This is the right half of a palletizing robot's upright column, on whose front a carriage with a long arm climbs.

Requirements, measured from the column's middle plane:
- The column is 300 mm square outside and 2,690 mm high. A left half, which has all the openings, meets this one edge to edge on the middle plane.
- Flat bars for the rack and a guide rail are fixed along the front, from 42 to 72 mm and from 93 to 138 mm.
- Ribs from the foot hold the side wall 120 mm before and behind the column's centre.
- 100 kg hangs 2,000 mm in front of the slewing axis, which lies 30 mm before the column's centre, with the carriage up to 2,250 mm above the foot. Bending of the whole column may lower the load by 0.5 mm at most.
- The shop's laser cuts flat sheet only.
- Indoor use; 60 a year.

Droop decides the wall, since stress is low. With 8 mm walls the closed column has a second moment of area of about 1.28 × 10⁸ mm⁴. The load then sinks by 1.99 kN m × 2.25 m × 2.03 m / EI = 0.34 mm. A 4 mm wall would give about 0.6 mm and fail; 6 mm would pass with 0.44 mm, but with little in hand.

The half is a plain channel, 300 mm wide and 150 mm deep, laser-cut from S235 and folded twice. S235 folds and welds well. Splitting the column in the middle puts the front seam 42 mm away from the rack's bar.

The bends have a 12 mm inside radius and so 20 mm outside. That leaves the front flat out to 130 mm. The rail's bar overhangs the curve by 8 mm, where the gap grows to 1.7 mm and serves as a groove for the weld.

There are no holes: everything on this half is welded on.

The part in CadQuery (millimetres):

```python
"""Right column shell."""

import cadquery as cq

COLUMN_W = 300
COLUMN_H = 2690
COLUMN_T, COLUMN_BEND = 8, 12  # two folded shells in place of a tube, so that the laser cuts its openings

outside = (
    cq.Workplane("XY")
    .box(COLUMN_W / 2, COLUMN_W, COLUMN_H, centered=(False, True, False))
    .edges("|Z and >X")
    .fillet(COLUMN_BEND + COLUMN_T)
)
inside = (
    cq.Workplane("XY")
    .box(COLUMN_W / 2 - COLUMN_T, COLUMN_W - 2 * COLUMN_T, COLUMN_H, centered=(False, True, False))
    .edges("|Z and >X")
    .fillet(COLUMN_BEND)
)
shell = outside.cut(inside)

result = shell
```
